The operator of our standing-height sorter works a trackball at the front edge of the deck, where there is too little free surface for it. Design a small shelf that extends the deck forward.

Datum: the middle of the deck's front edge, at its top. The deck is 16 mm thick, of dissipative phenolic laminate that is earthed, and its top edge has a 1.5 mm chamfer. It can be tapped 17 mm behind the edge, at 63.5 and 190.5 mm either side. Feet of the cassette stations, 20 mm across, stand 231 mm either side and 62 mm behind the edge. Below, a keyboard drawer pulls out; its keys begin 98 mm in front of the edge and must stay uncovered.

The trackball is 88 mm wide and 164 mm long, with the middle of its ball 132 mm from its front end. Its rear may reach back over the deck, where its lead goes. It mustn't slide off the front or sides. Allow 50 N from a leaning hand, at the front edge. Surfaces are wiped with diluted isopropanol and must not hold a static charge. Twenty a year.

A plate on top of the deck needs no brackets below, where the drawer runs. It measures 428 x 170 mm: 80 mm lies on the deck, between the stations' feet with 7 mm to spare on either side, and 90 mm stands out, which leaves the keys 8 mm clear.

I mill it from 8 mm phenolic laminate in its dissipative grade, which stands wiping with isopropanol. The top is sunk 4 mm, leaving a rim 4 mm wide at the front and sides that stops the trackball. The rear has no rim, so the trackball's lead can pass back over the deck. The sunk floor is 166 mm long, so with the trackball against the front rim all 164 mm of its body rest on it. A plate that reached only 41 mm over the deck would have a floor of 127 mm: the ball's middle would lie 5 mm behind it and the last 37 mm of the body would hang 4 mm above the deck, so the trackball could rock under the fingers.

Four countersunk M5 screws hold it, their heads flush with the sunk surface. 50 N at the front edge gives about 4.6 N m where the shelf leaves the deck. The 4 mm floor alone, 428 mm wide, then sees 4 MPa. The screws lie about 15 mm behind that line and share some 300 N, or 75 N each, which threads in laminate bear easily.

The model, in FreeCAD:

```python
"""Trackball shelf.

The origin is the middle of its rear edge, at its underside: on top of the deck, 80 mm behind the deck's front edge. The front is towards -Y.
"""

import FreeCAD as App
import Part
from FreeCAD import Vector

SHELF_W = 428
SHELF_D = 170  # the whole trackball rests on the sunk floor
SHELF_T = 8
SHELF_FLOOR = 4
SHELF_RIM = 4
SHELF_PITCH = 127
SHELF_HOLE_Y = -63
CLEAR = {2: 2.4, 2.5: 2.9, 3: 3.4, 4: 4.5, 5: 5.5, 6: 6.6, 8: 9}


def pad(w, d, r, z0, z1, at=(0, 0)):
    """A plate or pocket with round corners."""
    box = Part.makeBox(w, d, z1 - z0, Vector(at[0] - w / 2, at[1] - d / 2, z0))
    corners = [e for e in box.Edges if e.BoundBox.ZLength > (z1 - z0) / 2]
    return box.makeFillet(r, corners)


def countersink(place, m, depth):
    hole = Part.makeCylinder(CLEAR[m] / 2, depth, place - Vector(0, 0, depth))
    head = Part.makeCone(m / 2, 1.12 * m, 0.62 * m, place - Vector(0, 0, 0.62 * m))
    return hole.fuse(head)


SHELF_HOLES = [Vector((k - 1.5) * SHELF_PITCH, SHELF_HOLE_Y, SHELF_FLOOR) for k in range(4)]

shelf = pad(SHELF_W, SHELF_D, 10, 0, SHELF_T, at=(0, -SHELF_D / 2))
shelf = shelf.cut(pad(SHELF_W - 2 * SHELF_RIM, 2 * (SHELF_D - SHELF_RIM), 6.5, SHELF_FLOOR, SHELF_T))
shelf = shelf.cut(Part.makeBox(SHELF_W, 10, SHELF_T - SHELF_FLOOR, Vector(-SHELF_W / 2, -10, SHELF_FLOOR)))
for place in SHELF_HOLES:
    shelf = shelf.cut(countersink(place, 5, SHELF_FLOOR))

result = shelf.removeSplitter()
Part.show(result)
```
